This rail holds one edge of a fabric seat in a folding armchair, and stops the chair when it opens. One per chair, 5,000 a year.

Datum: the rail's mid-length, at the centre of the ends of the two beech bars that carry it. The bars are 40 wide and 20 thick, centred 142.6 either side, and rise outward at 41°. Each joint sees 31 Nm.

The sling's hem is 400 long with an 8 mm rod inside, and slides in from the front. The cloth leaves over the top toward the seat.

Two upright legs stand 37.8 mm outward of the datum, starting 180 either side of mid-length. Open, the rail must bear on both, with 925 N each.

Room, square to the bars: 30 on the lower side, where a link passes, and 40 on the upper. Along the bars you have 48 before the folded chair's arm is in the way.

The rail is 400 long, so it passes the legs' inner edges by 20 mm at each end and can land on them. An upright flat, 16 wide before its edges are eased, runs along the outer top edge at the bars' 41°. It meets the legs squarely, which spreads the 925 N.

The section is 42 × 44 beech, 19 below the bars' centre line and 23 above. The edge that the cloth wraps has a 16 mm radius.

A keyhole groove holds the hem: a 10 mm bore for rod and cloth, a 4 mm mouth too narrow for the rod, and 1 mm radii on its lips. Two 10 mm dowels per bar, 18 apart, go 24 into the underside. Their holes are 25 deep and leave 5 mm of wood below the groove.

The section is moulded with a plain slot, sawn to length and drilled. The bore is then undercut on a router, and the rail is oiled.

CAD program (CadQuery, mm):

```python
"""Inner seat rail."""

from math import cos, radians, sin
import cadquery as cq

BAR_ANGLE = 41
PLAY = 0.2  # on each face of a link
SPAN = 360  # clear between front and rear leg; the seat rails' ends reach past it
EASE = 4  # radius on the long edges of the planed stock
BAR_T = 20
SEAT_RAIL_L, SEAT_RAIL_H = 400, 44
RAIL_LOWER, RAIL_UPPER = 19, 23  # the seat rail's sides, from the bar's centre line
SEAT_RAIL_ROUND = 16  # the edge that the sling wraps
STOP_FLAT = 16
BREAK = 1  # radius on the groove's lips
GROOVE_D, GROOVE_MOUTH, GROOVE_DEPTH = 10, 4, 9  # keyhole for the sling's hem and its rod; depth to its centre
DOWEL_D = 10
DOWEL_PITCH = 18
IN_SEAT_RAIL = 24
GLUE_ROOM = 1  # under each dowel
LINK_T = 4  # thickness of a link
PIVOT_WASHER_T = 1.6
SEAT_DEPTH = 0.6  # each nylon washer sticks in a seat of its own diameter
COS, SIN = cos(radians(BAR_ANGLE)), sin(radians(BAR_ANGLE))
PROUD = PIVOT_WASHER_T - SEAT_DEPTH
GAP = PROUD + PLAY
LINK_Y = SPAN / 2 - GAP
OUTER_Y = LINK_Y - LINK_T - GAP
CRANK = BAR_T + PROUD
INNER_Y = OUTER_Y - CRANK
GROOVE_Y = (RAIL_UPPER - RAIL_LOWER) / 2
PAIR = (-DOWEL_PITCH / 2, DOWEL_PITCH / 2)


def seat_dowels(bar_y):
    return [(end * (bar_y - BAR_T / 2), y) for end in (-1, 1) for y in PAIR]


def seat_rail_blank(slot_depth):
    """The rail with a plain slot, before the keyhole is undercut."""
    slot = (
        cq.Workplane("XY", origin=(0, GROOVE_Y, SEAT_RAIL_H))
        .rect(SEAT_RAIL_L, GROOVE_MOUTH)
        .extrude(-slot_depth)
    )
    return (
        cq.Workplane("YZ", origin=(-SEAT_RAIL_L / 2, 0, 0))
        .polyline([
            (-RAIL_LOWER, 0),
            (RAIL_UPPER, 0),
            (RAIL_UPPER, SEAT_RAIL_H),
            (STOP_FLAT * COS - RAIL_LOWER, SEAT_RAIL_H),
            (-RAIL_LOWER, SEAT_RAIL_H - STOP_FLAT * SIN),
        ])
        .close()
        .extrude(SEAT_RAIL_L)
        .edges(cq.selectors.NearestToPointSelector((0, RAIL_UPPER, SEAT_RAIL_H)))
        .fillet(SEAT_RAIL_ROUND)
        .edges("|X")
        .filter(lambda edge: edge.Center().y < 0 or edge.Center().z < 1)
        .fillet(EASE)
        .cut(slot)
        .edges("|X and >Z")
        .filter(lambda edge: abs(edge.Center().y - GROOVE_Y) < GROOVE_MOUTH)
        .fillet(BREAK)
    )


bar_y = INNER_Y

keyhole = (
    cq.Workplane("YZ", origin=(-SEAT_RAIL_L / 2, GROOVE_Y, SEAT_RAIL_H - GROOVE_DEPTH))
    .circle(GROOVE_D / 2)
    .extrude(SEAT_RAIL_L)
)
dowel_holes = (
    cq.Workplane("XY")
    .pushPoints(seat_dowels(bar_y))
    .circle(DOWEL_D / 2)
    .extrude(IN_SEAT_RAIL + GLUE_ROOM)
)

result = seat_rail_blank(GROOVE_DEPTH).cut(keyhole).cut(dowel_holes)
```
